- Keeps the two main battery lugs on a drone's power board from touching each other, even if a screw loosens. 44.4 V, up to 165 A.
- Datum: the board's centre, on its top face.
- Terminals: two blocks, 12 mm square and 8 mm high, at x = ±8, y = 20. M5 screws are driven from above.
- Lugs on top: 11 mm wide, barrels 8 mm thick that reach z = 16 and end at y = 42. Stiff leads leave toward +y and try to turn them.
- Arm connectors, 8 mm high, stand on the board to either side. Their inner faces run from x = ±11, y = 35 to x = ±25, y = 27.
- One board screw can be shared: M3 at x = 0, y = 52.
- Vibration; warm, with some spray.
- 100 a year.

The blocks stand only 4 mm apart, so the barrier between them has to be thin, upright and insulating. At 100 a year I print it in PA12 powder, which needs no tool.

The barrier is 3.2 mm thick and 18 mm high, 2 mm above the barrels. It runs from behind the terminals to y = 46, past the lugs' ends. Cheeks of 1.6 mm stand outside, joined by a back wall. Each lug's flat end has less than 1 mm of room to either side and its barrel about 2.4 mm, so a stiff lead can turn it by a few degrees at most, and never against its neighbour. The top stays open for the screwdriver, and the far end for the leads.

From y = 32 outward the cheeks would run into the arm connectors. So from y = 30 I cut them away up to z = 8.5, and they bridge over with 0.5 mm to spare. A 2 mm foot grows from the barrier's end to the shared board screw.

The part in CadQuery (millimetres):

```python
"""Terminal guard."""

import cadquery as cq

M3_CLEAR = 3.4
POWER_POST_R = 52
TERMINAL_X = 8
TERMINAL_Y = 20
XT60 = (16, 15.5, 8)
LUG_L = 22
TERMINAL_W, GUARD_H, GUARD_WALL, GUARD_FOOT, GUARD_CHEEK = 12, 18, 1.6, 2, 10  # the guard's cheeks stand on the board this far beyond the terminals' middle


def brick(xs, ys, zs):
    """A box between limits."""
    size = [b - a for a, b in (xs, ys, zs)]
    return cq.Workplane("XY").box(*size, centered=False).translate((xs[0], ys[0], zs[0]))


def span(size, middle=0.0):
    return (middle - size / 2, middle + size / 2)


def make_terminal_guard():
    """A barrier between the two main lugs, and cheeks that keep them from turning. One of the board's screws holds it; its origin is the board's."""
    back, inner = TERMINAL_Y - TERMINAL_W / 2 - 0.3, TERMINAL_X + TERMINAL_W / 2 + 0.3
    width, end = 2 * (inner + GUARD_WALL), TERMINAL_Y + LUG_L
    foot = (
        cq.Workplane("XY")
        .pushPoints([(0, POWER_POST_R - 3)])
        .slot2D(6 + 8, 8, 90)
        .pushPoints([(0, POWER_POST_R)])
        .circle(M3_CLEAR / 2)
        .extrude(GUARD_FOOT)
    )
    return (
        brick(span(width), (back - GUARD_WALL, end), (0, GUARD_H))
        .cut(brick(span(width), (TERMINAL_Y + GUARD_CHEEK, end), (0, XT60[2] + 0.5)))
        .cut(brick(span(2 * inner), (back, end), (0, GUARD_H)))
        .union(brick(span(2 * GUARD_WALL), (back, end + 4), (0, GUARD_H)))
        .union(foot)
    )


result = make_terminal_guard()
```
